In a servo motor's stator, a stack of these sheets 62 mm long closes the magnetic path round a star of twelve teeth and is shrunk into a heated aluminium frame with a 74 H7 bore. About the stator's axis, the teeth stand every 30 degrees, are 5.5 mm wide and end at a radius of 33.42 mm, and each carries a coil former whose flat outer face lies 32.55 mm from the axis; the stack is pushed over all of them endwise. The field alternates at up to 300 Hz, the teeth pass on 7.1 N m at peak, heat is the motor's main limit, and about 3.54 million sheets are needed a year.

Iron loss at 300 Hz asks for thin sheet. M270-35A at 0.35 mm has about half the eddy loss of 0.5 mm sheet, and millions a year justify a progressive die.

The inside has twelve flats at 32.6 mm, 0.05 mm clear of the coil formers. Each flat has a notch 5.54 mm wide and 0.8 mm deep for its tooth. The notch floor at 33.4 mm presses on the tooth's end by 0.02 mm, which closes the magnetic joint, and its sides take the torque.

A tooth's flux splits two ways, so the ring needs about half of 5.5 mm, or 2.75 mm. It has 3.4 mm between teeth and 2.8 mm at its narrowest, behind four weld grooves. These are sunk 0.8 mm below the frame's bore, so the seams that join the stack don't touch the fit.

The outside is 74.1 mm, +0.03/0, which is 0.07 to 0.13 mm tight in the cold bore. Aluminium grows more than steel: with frame and yoke at 90 °C the fit loses 74 x 70 x 0.0000115 = 0.06 mm, which leaves at least 0.01 mm of interference. With a low limit of -0.06 mm, a yoke could be tight by only 0.01 mm cold and so 0.05 mm loose at 90 °C, without the fit's grip and with a poor path for its heat, and the frame would be strained no less by one at the high limit. The model below has the nominal 74.1 mm, with the limits noted beside it.

CAD program (build123d, mm):

```python
"""Yoke lamination."""

import math
from build123d import *

SHRINK = 0.1  # interference of the stator in the frame, which is heated to take it
TEETH = 12
STATOR_OD = 74
LAMINATION_T = 0.35
TOOTH_W = 5.5
TOOTH_END = 33.4  # in its notch in the yoke
TOOTH_PLAY = 0.04  # of the tooth across its notch
SLOT_FLOOR = 32.6
SLOT_R = 0.3
WELD_GROOVE = (3, 0.8)  # diameter, depth: the yoke's seams lie below its fit
WELD_ANGLES = [30, 150, 210, 330]


def polar(r, angle):
    return r * math.cos(math.radians(angle)), r * math.sin(math.radians(angle))


def on_circle(d, angles):
    return [polar(d / 2, a) for a in angles]


def lean(height, angle):
    """The height times the tangent of the angle."""
    return height * math.tan(math.radians(angle))


def turned(x, y, angle):
    return tuple(Vector(x, y).rotate(Axis.Z, angle))[:2]


def on_every_tooth(side):
    """A closed outline of (x, y, corner radius), from the corners on the -y side of the tooth on +x."""
    tooth = [*side, *[(x, -y, r) for x, y, r in reversed(side)]]
    return [(*turned(x, y, k * 360 / TEETH), r) for k in range(TEETH) for x, y, r in tooth]


def yoke_outline():
    """The yoke's inside: twelve flats, each with a notch for its tooth."""
    notch = (TOOTH_W + TOOTH_PLAY) / 2
    return on_every_tooth([(SLOT_FLOOR, SLOT_R - lean(SLOT_FLOOR, 180 / TEETH), 0), (SLOT_FLOOR, -notch, 0), (TOOTH_END, -notch, 0)])


def outline_face(outline):
    with BuildSketch() as sketch:
        Polygon(*[p[:2] for p in outline], align=None)
        if corners := [sketch.vertices().sort_by_distance(p[:2])[0] for p in outline if p[2]]:
            fillet(corners, SLOT_R)
    return sketch.sketch


def weld_grooves():
    return on_circle(STATOR_OD + WELD_GROOVE[0] - 2 * WELD_GROOVE[1], WELD_ANGLES)


inside = outline_face(yoke_outline())
with BuildPart() as lamination:
    with BuildSketch():
        Circle((STATOR_OD + SHRINK) / 2)  # limits on the diameter: +0.03/0, so that it stays tight in the warm frame
        add(inside, mode=Mode.SUBTRACT)
        with Locations(*weld_grooves()):
            Circle(WELD_GROOVE[0] / 2, mode=Mode.SUBTRACT)
    extrude(amount=LAMINATION_T)

result = lamination.part
```
